The next link of a robot arm bolts to this part, which turns with the joint's gear. Datum: the outer face of the output bearing's inner race, outward positive.

- Gear hub: its 90 mm nose stands out to 3.8, with eight M6 threads on a 77 mm circle and a 56 mm cable bore.
- Race: bore 90, with 0.8 mm chamfers; it may be touched up to 98 mm diameter, and is clamped through this part with about 68 kN.
- Link: seats at 22, on a spigot 62 mm across and 4 high, with eight M6 screws, also on a 77 mm circle.
- Lip seal: 100 × 120 × 12, between 7.5 and 19.5, already in place when this part goes in.

It transmits 120 N m at peak, at up to 240°/s, and carries 10 kg at 0.2 m. No grease may pass between it and the hub. We build 400 a year.

The part must drive by friction, clamp a race and run in a seal. C45 does all three, because its seal track can be induction hardened and ground. It is turned from hollow bar.

A recess 90 mm across and 4 deep centres on the hub's nose and stays 0.2 mm off its end. The pull therefore goes through the rim onto the race, between about 92 and 95 mm diameter. At a friction of 0.1 it holds 68 kN × 0.1 × 46 mm = 313 N m, against 120. An O-ring groove in the recess floor keeps the grease in.

The two sets of eight M6 holes share one circle, so they alternate at 22.5°. The clamping screws' heads sink into counterbores 8 mm deep, under the link's seat.

The flange is pushed through its seal. Its inner end therefore tapers at 20° from 100 to 95 mm to spread the lip.

The model, in build123d:

```python
"""Output flange. z runs inward from the spigot's outer end; the brief's datum, the race's outer face, lies at z = 26, so a place in the brief is 26 - z."""

import math
from build123d import *

PITCH = {4: 0.7, 5: 0.8, 6: 1, 8: 1.25, 10: 1}  # coarse threads, but for M10, which is the fine M10 x 1
CLEAR = {4: 4.5, 5: 5.5, 6: 6.6}
DRILL_POINT = 140
EDGE = 0.5  # lead-in and broken edge
HOLE_EDGE = 0.3  # countersink at the mouth of a hole
LEAD_IN = {12: 10.2, 14: 12, 55: 51.3, 100: 95}  # DIN 3760: a seal's track, and the small end of the cone that leads the lip onto it
LEAD_IN_ANGLE = 20
GLAND = {1.5: (2, 1.15), 2: (2.7, 1.55)}  # O-ring cord: width and depth of its groove
FLANGE_Z = 4
BASE_Z = 22  # the floor of the recess
MAIN_BORE = 90
MAIN_Z = 26
CLAMP_GAP = 0.2  # the flange bears on the race, and its recess floor stands this far off the hub's end
OUTPUT_SEAL = (100, 120, 12)  # DIN 3760: shaft, bore, width
FLANGE_ORING = (86, 1.5)
CBORE_D = 11
SPIGOT_D, BORE_D = 62, 56
FLANGE_PCD, FLANGE_SCREWS, FLANGE_CBORE, FLANGE_THREAD, FLANGE_SINK = 77, 8, 8, 8.5, 7.6


def tan(degrees):
    return math.tan(math.radians(degrees))


def lead_in_length(track):
    return round((track - LEAD_IN[track]) / 2 / tan(LEAD_IN_ANGLE), 1)


def corner(section, k):
    """Corner k of a lathe section as (radius, z) points. A corner is (diameter, z), with its chamfer as a third size."""
    before, here, after = (Vector(section[i % len(section)][0] / 2, section[i % len(section)][1]) for i in (k - 1, k, k + 1))
    if len(section[k]) < 3:
        return [(here.X, here.Y)]
    return [tuple(here + (other - here).normalized() * section[k][2])[:2] for other in (before, after)]


class Turned(BasePartObject):
    """A lathe section, revolved about z. rounds: {corner: radius}."""

    def __init__(self, section, rounds=None, mode=Mode.ADD):
        with BuildPart() as solid:
            with BuildSketch(Plane.XZ) as half:
                with BuildLine():
                    Polyline(*[p for k in range(len(section)) for p in corner(section, k)], close=True)
                make_face()
                for k, radius in (rounds or {}).items():
                    fillet(half.vertices().sort_by_distance((*corner(section, k)[0], 0))[0], radius)
            revolve(axis=Axis.Z)
        super().__init__(solid.part, mode=mode)


def drill_depth(size, thread):
    """Full-diameter depth of the tap drill under a thread of that depth."""
    return thread + 2.5 * PITCH[size]


def point_length(d):
    return d / 2 / tan(DRILL_POINT / 2)


class TappedHole(Turned):
    """A metric thread down from the current location, with its countersink and its tap drill."""

    def __init__(self, size, thread, sink=None):
        core, deep, sink = size - PITCH[size], drill_depth(size, thread), sink or size + 2 * HOLE_EDGE
        super().__init__([(0, 0), (sink, 0), (size, (size - sink) / 2), (size, -thread), (core, -thread), (core, -deep), (0, -deep - point_length(core))], mode=Mode.SUBTRACT)


class ScrewHole(Turned):
    """A counterbored clearance hole for an M6 cap screw."""

    def __init__(self, cbore, through):
        super().__init__([(0, 0), (CBORE_D + 2 * HOLE_EDGE, 0), (CBORE_D, -HOLE_EDGE), (CBORE_D, -cbore), (CLEAR[6], -cbore), (CLEAR[6], -through), (0, -through)], mode=Mode.SUBTRACT)


def gland_radii(oring):
    bore, cord = oring
    return (bore + cord - GLAND[cord][0]) / 2, (bore + cord + GLAND[cord][0]) / 2


class FaceGland(Turned):
    """The groove for an O-ring in a face, down from the current location; shallower by the gap to the face that shuts it."""

    def __init__(self, oring, gap=0):
        (inner, outer), deep = gland_radii(oring), GLAND[oring[1]][1] - gap
        super().__init__([(2 * inner, 0), (2 * outer, 0), (2 * outer, -deep), (2 * inner, -deep)], mode=Mode.SUBTRACT)


def below(places, z):
    """Places (x, y) on a face that looks down."""
    return [Pos(x, y, z) * Rot(180, 0, 0) for x, y in places]


def bolt_circle(pcd, count, start=0):
    return [(pcd / 2 * math.cos(a), pcd / 2 * math.sin(a)) for a in (math.radians(start + 360 * k / count) for k in range(count))]


FLANGE_HOLES = bolt_circle(FLANGE_PCD, FLANGE_SCREWS, 180 / FLANGE_SCREWS)
LINK_HOLES = bolt_circle(FLANGE_PCD, FLANGE_SCREWS)
FLANGE_SECTION = [  # it goes in through the seal, with the cone at its inner end leading
    (BORE_D, 0, EDGE), (SPIGOT_D, 0, EDGE), (SPIGOT_D, FLANGE_Z), (OUTPUT_SEAL[0], FLANGE_Z, 1), (OUTPUT_SEAL[0], MAIN_Z - lead_in_length(OUTPUT_SEAL[0])),
    (LEAD_IN[OUTPUT_SEAL[0]], MAIN_Z), (MAIN_BORE, MAIN_Z, EDGE), (MAIN_BORE, BASE_Z), (BORE_D, BASE_Z, EDGE)]

with BuildPart() as flange:
    Turned(FLANGE_SECTION, {2: 0.8})
    with Locations(*below(FLANGE_HOLES, FLANGE_Z)):
        ScrewHole(FLANGE_CBORE, BASE_Z - FLANGE_Z)
    with Locations(*below(LINK_HOLES, FLANGE_Z)):  # for the next link
        TappedHole(6, FLANGE_THREAD, FLANGE_SINK)
    with Locations((0, 0, BASE_Z)):
        FaceGland(FLANGE_ORING, CLAMP_GAP)

result = flange.part
```
